A 4.8 kg battery, 250 x 100 mm at its base, is slid into a sheet metal tray from the rear and clamped from above. Something must lie between the two, so that the plastic case neither rattles on kerbs nor rests on screw heads.

Take the middle of the battery's footprint on the tray floor as datum, +y rearward. Heads stand up from the floor at these places:
- diameter 7.6, 2.2 mm high, at (±74; -22) and (±74; 30)
- diameter 14, 2.4 mm high, at (±40; 28)

Kerbs triple the battery's weight for a moment. The tray can get damp. The battery is changed often, and the part should stay in the tray. We build ten robots a year.

The case needs a soft bed that stays thicker than the highest screw head. A 4 mm EPDM sheet leaves 1.6 mm over the 2.4 mm heads. Three times the battery's weight is 141 N on about 20,500 mm², or 0.007 MPa, so the rubber hardly sinks. EPDM also stands damp.

The mat measures 240 x 92 mm, 5 mm short of the battery at each end and 4 mm at front and rear. Its edge therefore lies under the case once the battery is in. On the way in the battery still meets the mat's rear edge, so its front must be lifted 4 mm over that edge, or it pushes at the mat and may peel it. The corners are rounded 5 mm.

Six holes of 18 mm clear both kinds of head; one size is simpler to cut and leaves 2 mm round the large ones. It is cut flat from self-adhesive sheet and stuck to the tray. At ten a year a plotter knife does it without a die.

The part in OpenSCAD (millimetres):

```openscad
// Battery mat.

$fn = 96;

eps = 0.01;

function grid(x, y, dx, dy) =
    [for (i = [1, -1], j = [1, -1]) [x + i * dx / 2, y + j * dy / 2]];

castor_y = 172;
castor_bolts = grid(0, castor_y, 80, 60);
battery = [250, 100, 160];
battery_y = 114;
mat_t = 4;
tray_screws = grid(0, 118, 148, 52);

module bore(d, low, high, spots = [[0, 0]]) {
    for (p = spots)
        translate([p.x, p.y, low - eps])
            cylinder(d = d, h = high - low + 2 * eps);
}

module oblong(w, h, r) {
    offset(r = r)
        square([w - 2 * r, h - 2 * r], center = true);
}

module mat() {
    difference() {
        linear_extrude(mat_t)
            oblong(battery.x - 10, battery.y - 8, 5);
        bore(18, 0, mat_t,
             [for (p = concat(tray_screws, castor_bolts))
                 if (p.y < castor_y) [p.x, p.y - battery_y]]);
    }
}

mat();
```
